Between the two side sheets at the front of a gait trainer a gap stays open, and this part closes it against feet and dirt. The sheets' inner faces are 38.1 mm apart and their front edges lean back 12.6 degrees. From a datum 6 mm above the base, measured up that slope, M5 bolts cross the gap at 40 and 130 mm, about 15 mm behind the edges; each has a lock nut, and runs in a metal sleeve 10.8 mm across, 6.6 mm in the bore and 35.1 mm long, its outer edges chamfered by 0.3 mm, put in from the left. The next part begins 355 mm up the slope, and there is 30 mm of depth. It sees only knocks and wiping indoors; 300 are needed a year.

The part only has to fill a long, straight gap of constant width, so a length of extruded PVC channel does it with one saw cut and two cross-drillings. It is 38.1 mm wide, to sit between the sheets, and 19.05 mm deep, which takes the bolts inside its flanges. At 345 mm long it stops short of the part above.

The walls are 3 mm. Each sleeve enters through an 11 mm hole in the left flange and stands on the inside of the right one: 35.1 + 3 = 38.1 mm. The bolts therefore clamp through the sleeve and one flange, and can't squeeze the channel shut. The right flange has only a 5.5 mm hole. It lies in the bolts' grip, though, under the 47.5 mm² that the chamfer leaves of the sleeve's end: a fully tightened M5, at some 4000 N, would press the PVC with 84 MPa and sink in. The lock nuts are therefore tightened only 0.5 N m beyond their own drag, which gives about 500 N, or 10.5 MPa. The closed face looks forward, and has two flutes 1 mm deep.

CAD program (build123d, mm):

```python
"""Front trim. z runs up the slope from the datum, and x to the left; the closed face, at y = 0, lies about 4.5 mm behind the sheets' front edges."""

import math
from build123d import *

WALL = 3  # tubes and angles
CLEAR = {3: 3.4, 4: 4.5, 5: 5.5, 6: 6.6, 8: 9}
CRUSH_HOLE = 11  # in one wall of a tube, for the sleeve through which a bolt clamps
COLUMN = 38.1
TRIM_DEPTH, TRIM_LEN, TRIM_BOLTS, TRIM_FLUTES = 19.05, 345, (40, 130), (-7, 7)


def polygon(corners):
    """A face through corners (x, y) or (x, y, radius)."""
    if sum(a[0] * b[1] - a[1] * b[0] for a, b in zip(corners, [*corners[1:], corners[0]])) < 0:
        corners = corners[::-1]
    points, stops = [Vector(c[0], c[1]) for c in corners], []
    for k, (p, c) in enumerate(zip(points, corners)):
        u, v = (points[k - 1] - p).normalized(), (points[(k + 1) % len(points)] - p).normalized()
        r, half = c[2] if len(c) > 2 else 0, math.acos(u.dot(v)) / 2
        stops.append((p + u * (r / math.tan(half)), p + (u + v).normalized() * (r / math.sin(half) - r), p + v * (r / math.tan(half))) if r else (p,))
    edges = []
    for here, there in zip(stops, stops[1:] + stops[:1]):
        edges += [Edge.make_three_point_arc(*here)] if len(here) == 3 else []
        edges += [Edge.make_line(here[-1], there[0])] if (here[-1] - there[0]).length > 1e-6 else []
    return Face(Wire(edges))


def outline(*corners, mode=Mode.ADD):
    add(polygon(corners), mode=mode)


def both_ways(half):
    """Corners on +x, and their mirror images."""
    return [*half, *((-c[0], *c[1:]) for c in reversed(half))]


def rod(at, way, d, length, mode=Mode.ADD):
    add(Solid.make_cylinder(d / 2, length, Plane(at, z_dir=way)), mode=mode)


def hole(at, way, d, depth):
    rod(at, way, d, depth, Mode.SUBTRACT)


def sleeve_hole(at, way, d):
    """For a bolt through a tube 38.1 across, whose sleeve goes in at the near wall."""
    hole(at, way, d, COLUMN)
    hole(at, way, CRUSH_HOLE, WALL)


X = Vector(1, 0, 0)

with BuildPart() as trim:
    with BuildSketch():
        outline(*both_ways([(COLUMN / 2, 0), (COLUMN / 2, TRIM_DEPTH), (COLUMN / 2 - WALL, TRIM_DEPTH), (COLUMN / 2 - WALL, WALL)]))
        for x in TRIM_FLUTES:
            outline((x - 3, 0), (x + 3, 0), (x + 1.5, 1), (x - 1.5, 1), mode=Mode.SUBTRACT)
    extrude(amount=TRIM_LEN)
    for up in TRIM_BOLTS:
        sleeve_hole((COLUMN / 2, TRIM_DEPTH / 2 + 1, up), -X, CLEAR[5])

result = trim.part
```
